- A saw head slides up and down a main column. This column, 386 mm beside it, keeps the head from turning.
- Datum: the vise table, on this column's axis; z up.
- Foot plate: 14 mm thick, lying on the table, with a 40 mm hole on the axis. Its underside must stay flat.
- The head runs on two composite bushes, bore 50.06 mm, which travel between z 90 and z 485. They and a wiper are passed over the top at assembly.
- A closed tube on the head, 70 mm inside, comes down over the column; its end stops at z 503.
- Load: the band pulls with 1,200 N, 114 mm in front of the columns, which gives 1,200 x 114 / 386 = 355 N across, at z 397 at most. Assume that the main column takes the rest.
- Coolant and fine chips reach it. 400 are needed a year.

Stiffness matters more than strength here, because any give lets the band swing. A solid 50 mm bar bends by 355 N x 383³ / (3 x 210,000 x 306,800) = 0.10 mm with the head at the top.

The column is welded to its foot, so it is S355, which welds readily. It is turned, ground, and hard chromed after welding against chips and coolant.

- A 39.9 mm spigot centres it in the foot, and the shoulder above stands on the plate and sets it upright. At the spigot the load gives 355 x 383 / 6,236 mm³ = 22 MPa.
- The spigot ends 6 mm above the plate's underside, so the weld stays clear of the table.
- The column ends at z 493: the upper bush still has full contact at the top of the stroke, and the closed tube clears it by 10 mm at the bottom.
- The top tapers, to lead the bushes and wiper on.

CAD program (CadQuery, mm):

```python
"""Second column."""

import cadquery as cq

TABLE_Z = 587
SECOND_D = 50
FOOT_PLATE_T = 14
FOOT_SPIGOT = 40
SECOND_TOP = 1080

top, r = SECOND_TOP - TABLE_Z, FOOT_SPIGOT / 2 - 0.05

result = (
    cq.Workplane("XZ")
    .polyline([
        (0, 6),
        (r - 1, 6),
        (r, 7),
        (r, FOOT_PLATE_T),
        (SECOND_D / 2, FOOT_PLATE_T),
        (SECOND_D / 2, top - 4),
        (SECOND_D / 2 - 2, top),
        (0, top),
    ])
    .close()
    .revolve(360, (0, 0, 0), (0, 1, 0))
)
```
